Two parallel steel arms carry the sitting surface of a flip-up treestand seat. They are 22 mm square tubes, 493 mm between centres. From the pivot bolts at the rear, our datum, each runs straight forward for 312 mm, then turns down 30 degrees on a 50 mm radius and ends in a 57 mm straight nose. A crosspiece is welded under each nose, 29 to 51 mm from its tip, and the pivot's 18 mm washers need room. The surface carries a hunter of 1,335 N, hangs outdoors in rain and sun, and should not cut into his legs. The left arm can be moved out by up to 6.4 mm after fitting. The arms are slid in before the seat is closed up. Quantity: 10,000 a year.

Coated polyester mesh lets rain through and folds up with the seat. It is 1 mm thick, heat cut so that the edges do not fray, then folded and sewn.

Each side is a sleeve round its arm, closed by a 20 mm lap underneath. The sleeves start 22 mm in front of the pivots, clear of the washers, and run 290 mm to the bend. There the crosspieces are in the way, so the fabric goes on as an open apron over the bend and down the noses, which gives the legs a rounded edge. A second pair of sleeves, 26 mm long, grips the nose tips and stops 3 mm short of the crosspieces.

The sleeves are sewn 0.8 mm closer together than the arms stand, so the fabric starts taut, and the left arm's movement takes up later stretch. The front and rear edges have 15 mm hems. The seams' strength is to be tested.

The model, in FreeCAD:

```python
"""Seat fabric."""

from math import atan2, copysign, cos, radians, sin, tan
import FreeCAD as App
import Part
from FreeCAD import Vector

X = Vector(1, 0, 0)
Y = Vector(0, 1, 0)


def rising(angle):
    """The direction toward the tree, so many degrees above level."""
    return Vector(0, cos(radians(angle)), sin(radians(angle)))


def across(half):
    """A symmetric line from its left half."""
    return [*half, *[(-x, y, radius) for x, y, radius in half[::-1]]]


LARGE = 25
MEDIUM = 22
SMALL = 18
CORNER = 3
BEND = {LARGE: 60, MEDIUM: 50, SMALL: 40}  # centre-line radius for each size
SPACER_T = 8
LEAN = 12
FIRST_RUNG = 145
CLIMB = rising(90 - LEAN)
WIDE, SEAT_H, SLOPE, KNEE = 278, 460, 24, 130
FLARE_L = 345
PIVOT_Y = 665
SIDE_FOOT = CLIMB * (FLARE_L - FIRST_RUNG)
SIDE_KNEE = SIDE_FOOT + CLIMB * KNEE
SIDE_HIP = SIDE_KNEE + rising(SLOPE) * ((SEAT_H - SIDE_KNEE.z) / sin(radians(SLOPE)))
SUPPORT_X = WIDE - (LARGE + MEDIUM) / 2
SEAT_RISE = 6
NOSE_L = 70
NOSE_ANGLE = SEAT_RISE + SLOPE
SEAT_X = SUPPORT_X - SPACER_T
SEAT_L = ((LARGE + 3 * MEDIUM) / 2 + (PIVOT_Y - SIDE_HIP.y) * sin(radians(SLOPE))) / sin(radians(NOSE_ANGLE))
SEAT_TIP = Y * -SEAT_L - rising(NOSE_ANGLE) * NOSE_L
FABRIC_T, FABRIC_REAR, FABRIC_LAP, HEM, HEM_X, NOSE_SLEEVE = 1, -22, 20, 15, 185, 26
SLEEVE_X = SEAT_X - 0.4  # sewn narrower than the arms stand, so that the fabric starts taut
FABRIC_Z, FABRIC_HALF = (MEDIUM + FABRIC_T) / 2, SLEEVE_X + MEDIUM / 2 - CORNER
FABRIC_BEND, HEM_BEND = CORNER + FABRIC_T / 2, 1.5 * FABRIC_T
LAP = Vector(SEAT_X - FABRIC_Z - MEDIUM, FABRIC_Z - FABRIC_T - 0.1, 0)
LAP_ANGLE = atan2(LAP.y + FABRIC_Z, MEDIUM)
NOSE_SETBACK = BEND[MEDIUM] * tan(radians(NOSE_ANGLE / 2))
SLEEVE_FRONT, APRON_L = NOSE_SETBACK - SEAT_L, NOSE_L - NOSE_SETBACK
HALF_T = FABRIC_T / 2


def sleeve_line(out):
    """The sleeves' centre line, moved outward, with the radius of each corner."""
    skew = out * tan(LAP_ANGLE / 2)
    return across([
        (LAP.x - FABRIC_LAP, LAP.y - out, 0),
        (LAP.x - skew, LAP.y - out, FABRIC_BEND - out),
        (SEAT_X - FABRIC_Z - skew, -FABRIC_Z - out, FABRIC_BEND + out),
        (SLEEVE_X + FABRIC_Z + out, -FABRIC_Z - out, FABRIC_BEND + out),
        (SLEEVE_X + FABRIC_Z + out, FABRIC_Z + out, FABRIC_BEND + out),
    ])


def rounded_face(outline):
    """An upright face from its corners, each given as x, z and radius."""
    points = [Vector(x, 0, z) for x, z, _ in outline]
    bends = []
    for i, (_, _, radius) in enumerate(outline):
        point = points[i]
        back = (points[i - 1] - point).normalize()
        ahead = (points[(i + 1) % len(points)] - point).normalize()
        half = back.getAngle(ahead) / 2
        setback = radius / tan(half)
        middle = (back + ahead).normalize() * (radius / sin(half) - radius)
        bends.append((point + back * setback, point + middle, point + ahead * setback))

    edges = []
    for i, (start, middle, end) in enumerate(bends):
        edges.append(Part.LineSegment(bends[i - 1][2], start).toShape())
        if outline[i][2] > 0:
            edges.append(Part.Arc(start, middle, end).toShape())
    return Part.Face(Part.Wire(edges))


def bent_strip(edge, heading, bend, turn, length, half_width):
    """Fabric that bends from an edge, then runs straight."""
    side = copysign(1, turn)
    start = radians(heading)
    centre = (edge[0] - side * bend * sin(start), edge[1] + side * bend * cos(start))

    def at(angle, out, run=0):
        a = radians(heading + angle)
        r = side * (bend + out)
        return Vector(-half_width, centre[0] + r * sin(a) + run * cos(a), centre[1] - r * cos(a) + run * sin(a))

    profile = Part.Wire([
        Part.Arc(at(0, -HALF_T), at(turn / 2, -HALF_T), at(turn, -HALF_T)).toShape(),
        Part.LineSegment(at(turn, -HALF_T), at(turn, -HALF_T, length)).toShape(),
        Part.LineSegment(at(turn, -HALF_T, length), at(turn, HALF_T, length)).toShape(),
        Part.LineSegment(at(turn, HALF_T, length), at(turn, HALF_T)).toShape(),
        Part.Arc(at(turn, HALF_T), at(turn / 2, HALF_T), at(0, HALF_T)).toShape(),
        Part.LineSegment(at(0, HALF_T), at(0, -HALF_T)).toShape(),
    ])
    return Part.Face(profile).extrude(X * (2 * half_width))


# sleeves with sewn laps: along each arm, and round its nose beyond the cross tube
section = rounded_face([*sleeve_line(HALF_T), *sleeve_line(-HALF_T)[::-1]])
arm_sleeves = section.translated(Y * FABRIC_REAR).extrude(Y * (SLEEVE_FRONT - FABRIC_REAR))
nose_sleeves = (
    section.rotated(Vector(0, 0, 0), X, NOSE_ANGLE)
    .translated(SEAT_TIP)
    .extrude(rising(NOSE_ANGLE) * NOSE_SLEEVE)
)

# the apron follows the arms' noses
apron = bent_strip((SLEEVE_FRONT, FABRIC_Z), 180, BEND[MEDIUM] + FABRIC_Z, NOSE_ANGLE, APRON_L, FABRIC_HALF)

# hems
apron_end = (
    SEAT_TIP.y - FABRIC_Z * sin(radians(NOSE_ANGLE)),
    SEAT_TIP.z + FABRIC_Z * cos(radians(NOSE_ANGLE)),
)
front_hem = bent_strip(apron_end, 180 + NOSE_ANGLE, HEM_BEND, 180, HEM, HEM_X)
rear_hem = bent_strip((FABRIC_REAR, FABRIC_Z), 0, HEM_BEND, -180, HEM, HEM_X)

result = arm_sleeves.multiFuse([nose_sleeves, apron, front_hem, rear_hem]).removeSplitter()
Part.show(result)
```
